Background: on each side of a four-wheel pool cleaner, the front wheel drives the rear one through a short shaft between them. Measure along the shaft from the inner face of its inner bearing, outward positive.

- Two bearings, bore 12.7 mm, 12 mm wide: at 0 to 12 mm and 13.5 to 25.5 mm. They are pushed on from the two ends.
- Each wheel has a ring of 155 inward teeth, module 1. The two wheel axes lie 72.5 mm to either side of the shaft's axis.
- Rear wheel's ring: from −4.5 to −24.3 mm. Front wheel's ring: from 32 to 51.8 mm.
- The shaft must stay in place lengthwise by itself.
- Worst torque 0.43 N·m, when one wheel carries the whole side; up to about 240 rpm.
- Flooded with chlorinated water and grit.
- 80,000 a year.

Ring and centre distance give the tooth count: 155 − 2 × 72.5 = 10. At 5 mm pitch radius, 0.43 N·m puts 86 N on the teeth, so I choose glass-filled PBT and mould shaft and pinions as one piece.

The teeth measure 12.6 mm over their tips, just under the bearings' bore, and both bearings slide over them onto a 12.7 mm seat. A 1.5 mm collar between the bearings fills their gap and holds the shaft lengthwise in both directions.

At 53.5 mm long, the shaft reaches 8.5 mm into each ring, including a short bevel that leads the teeth in. Side cores form the teeth and a 4.8 mm hollow from each end. They leave a 2 mm web in the middle and about 1.6 mm under the tooth roots. Under the bearings, though, a plain seat would leave a wall of 4.1 to 4.2 mm, thick enough to sink and loosen their fit. So each bearing's seat has two ring grooves, 4 mm wide and 2 mm deep, one beside the collar and one 2 mm farther out; they leave a wall of about 2.2 mm and two lands for the bearing. At the worst torque the shaft bends at about 25 MPa in the grooves, and each turn reverses that. The filled PBT breaks above 100 MPa under a single load, but at roughly 30 MPa after millions of turns, so the margin is slim while one wheel carries the whole side; when both wheels share the load evenly, the stress is half as high. Bevels at the grooves' floors spare the shaft sharp corners.

The part in FreeCAD (millimetres):

```python
"""Transfer shaft. z = 0 is its end in the rear wheel, 13 mm inward of the inner bearing's inner face, and z points outward.
Names that end in _X are distances from the cleaner's middle, where that face lies at 82.5."""

import math
import FreeCAD as App
import Part
from FreeCAD import Vector

DRAFT = 0.6
SLOPE = math.tan(math.radians(DRAFT))
REAR_WHEEL_X = 78.5
RING_MODULE = 1
PINION_T = 10
SHAFT_D = 12.7
SHAFT_BEARING_W = 12
SHAFT_END_X = 123
COLLAR_D = 15.6
COLLAR_W = 1.5
PRESS = 0.09  # the seat is half of this larger than the bearings' bore
BOX_X = 80.5
GROOVE_W, GROOVE_DEPTH, GROOVE_BEVEL, LAND_W = 4, 2, 0.5, 2  # two grooves in each bearing's seat keep its wall from sinking


def polar(radius, angle):
    return Vector(radius * math.cos(math.radians(angle)), radius * math.sin(math.radians(angle)), 0)


def post(d, length, start, way):
    """A drafted post on the z axis, from start up (way 1) or down (way -1)."""
    return Part.makeCone(d / 2, d / 2 - length * SLOPE, length, Vector(0, 0, start), Vector(0, 0, way))


def spun(*points):
    """A solid of revolution about z through these (radius, z) corners."""
    # the seam lies on +y, between two of the pinion's teeth, so it splits no tooth
    corners = [Vector(0, radius, z) for radius, z in points]
    face = Part.Face(Part.makePolygon(corners + corners[:1]))
    return face.revolve(Vector(0, 0, 0), Vector(0, 0, 1), 360)


def teeth(count, module, tip, root, thicker):
    """The outline of an involute gear of 20 degrees, a tooth on +x. tip and root in modules."""
    pitch = count * module / 2
    base = pitch * math.cos(math.radians(20))
    top, foot = pitch + tip * module, pitch - root * module

    def involute(radius):
        angle = math.acos(min(base / radius, 1))
        return math.tan(angle) - angle

    def half(radius):
        return math.degrees((math.pi * module / 2 + thicker) / 2 / pitch + involute(pitch) - involute(radius))

    edges = []
    for k in range(count):
        middle = 360 * k / count
        rise, fall = ([polar(radius, middle + way * half(radius)) for radius in (foot, base, (base + top) / 2, top)] for way in (-1, 1))
        edges += [
            Part.LineSegment(rise[0], rise[1]).toShape(),
            Part.Arc(rise[1], rise[2], rise[3]).toShape(),
            Part.LineSegment(rise[3], fall[3]).toShape(),
            Part.Arc(fall[3], fall[2], fall[1]).toShape(),
            Part.LineSegment(fall[1], fall[0]).toShape(),
            Part.LineSegment(fall[0], polar(foot, middle + 360 / count - half(foot))).toShape(),
        ]
    return Part.Face(Part.Wire(edges))


PINION = (PINION_T, RING_MODULE, 1.3, 1, 0.2)  # shifted by 0.3: 1.9 deep in either ring, at a contact ratio of 1.42


def fluted_shaft(length, first, last, core):
    """A shaft from z = 0 with pinion teeth over its first and last millimetres, cored from both ends."""
    shaft = teeth(*PINION).extrude(Vector(0, 0, length))
    shaft = shaft.common(spun((0, 0), (5.2, 0), (6.6, 1.4), (6.6, length - 1.4), (5.2, length), (0, length)))
    shaft = shaft.fuse(Part.makeCylinder((SHAFT_D + PRESS / 2) / 2, length - last - first, Vector(0, 0, first))).removeSplitter()
    return shaft.cut([post(4.8, core, 0, 1), post(4.8, core, length, -1)])


TRANSFER_X, TRANSFER_FLUTES = REAR_WHEEL_X - 9, (12, 14.5)
TRANSFER_L = SHAFT_END_X - TRANSFER_X
TRANSFER_BEARINGS_X = (BOX_X + 2 + SHAFT_BEARING_W / 2, BOX_X + 2 + SHAFT_BEARING_W * 3 / 2 + COLLAR_W)
TRANSFER_COLLAR_Z = TRANSFER_BEARINGS_X[0] + SHAFT_BEARING_W / 2 - TRANSFER_X


def collar(z):
    """Keeps a shaft from walking through its bearings"""
    return spun((5, z), (COLLAR_D / 2, z), (COLLAR_D / 2, z + COLLAR_W), (5, z + COLLAR_W))


def groove(z):
    """The room for a ring groove in a bearing's seat, bevelled at its floor"""
    floor, out, end = (SHAFT_D + PRESS / 2) / 2 - GROOVE_DEPTH, COLLAR_D / 2 + 1, z + GROOVE_W
    return spun((floor, z + GROOVE_BEVEL), (floor + GROOVE_BEVEL, z), (out, z), (out, end), (floor + GROOVE_BEVEL, end), (floor, end - GROOVE_BEVEL))


def seat_grooves(z):
    """Two grooves on each side of the collar that starts at z, with a land between them"""
    step = GROOVE_W + LAND_W
    return [groove(start) for start in (z - GROOVE_W - step, z - GROOVE_W, z + COLLAR_W, z + COLLAR_W + step)]


shaft = fluted_shaft(TRANSFER_L, *TRANSFER_FLUTES, core=TRANSFER_L / 2 - 1)
shaft = shaft.fuse(collar(TRANSFER_COLLAR_Z)).removeSplitter()
shaft = shaft.cut(seat_grooves(TRANSFER_COLLAR_Z)).removeSplitter()

result = shaft
Part.show(result)
```
